Each wheel under a turning drum runs on two roller bearings on a fixed axle between two welded cheek plates. At the axle's rear end something must clamp the bearings and carry the axle in the rear cheek.

Distances run rearward from the rear bearing's outer face.

- Axle: Ø59.99, ending at 34, with an M16 thread in its centre.
- Bearing inner rings: bore 60. They must be clamped forward against the axle's shoulder.
- Rear cheek: bore Ø72, from 8 to 32. After welding, its place along the axle may be a millimetre out, and clamping must not bend it.
- Load: 13 kN across the axle at this cheek; the axle doesn't turn.
- It must come off from the rear for a bearing change.
- 1,200 a year.

If the cheeks did the clamping, their welding error would end up in the bearings. This cup clamps on the axle alone. It slips over the axle's end, its rim presses on the inner ring, and an M16 screw through its floor pulls it up. The bore is 36 deep and the axle enters 34, so 2 mm stays free and the force always reaches the ring.

Outside it measures 71.96 and slides in the cheek's 72 bore, wherever the weld has left that plate. The pressure there is 13,000 / (72 × 24) = 7.5 MPa. The bore is 60.04, which leaves a wall of 6. The floor is 12 thick with an 18 hole.

It is turned from C45. Outside and bore are cut in one chucking, so that they run true to each other, and the floor is faced in a second.

CAD program (build123d, mm):

```python
"""Axle cup."""

from build123d import *

BEARING_BORE = 60
AXLE_HEAD_T = 12
JOURNAL_D = 72
CUP_DEPTH = 36


def outline(points, mode=Mode.ADD):
    area = sum(a[0] * b[1] - a[1] * b[0] for a, b in zip(points, [*points[1:], points[0]]))
    Polygon(*(points if area > 0 else points[::-1]), align=None, mode=mode)


def turned(profile, mode=Mode.ADD):
    """Revolves a list of (radius, z) about z."""
    with BuildSketch(Plane.XZ) as half:
        outline(profile)
    revolve(half.sketch, Axis.Z, mode=mode)


AXLE_DS = (BEARING_BORE - 0.01, JOURNAL_D - 0.04)

bore, r, end = BEARING_BORE / 2 + 0.02, AXLE_DS[1] / 2, CUP_DEPTH + AXLE_HEAD_T
with BuildPart() as p:
    turned([(bore + 0.5, 0), (r - 1, 0), (r, 1), (r, end - 1), (r - 1, end), (9, end), (9, CUP_DEPTH), (bore, CUP_DEPTH), (bore, 0.5)])

result = p.part
```
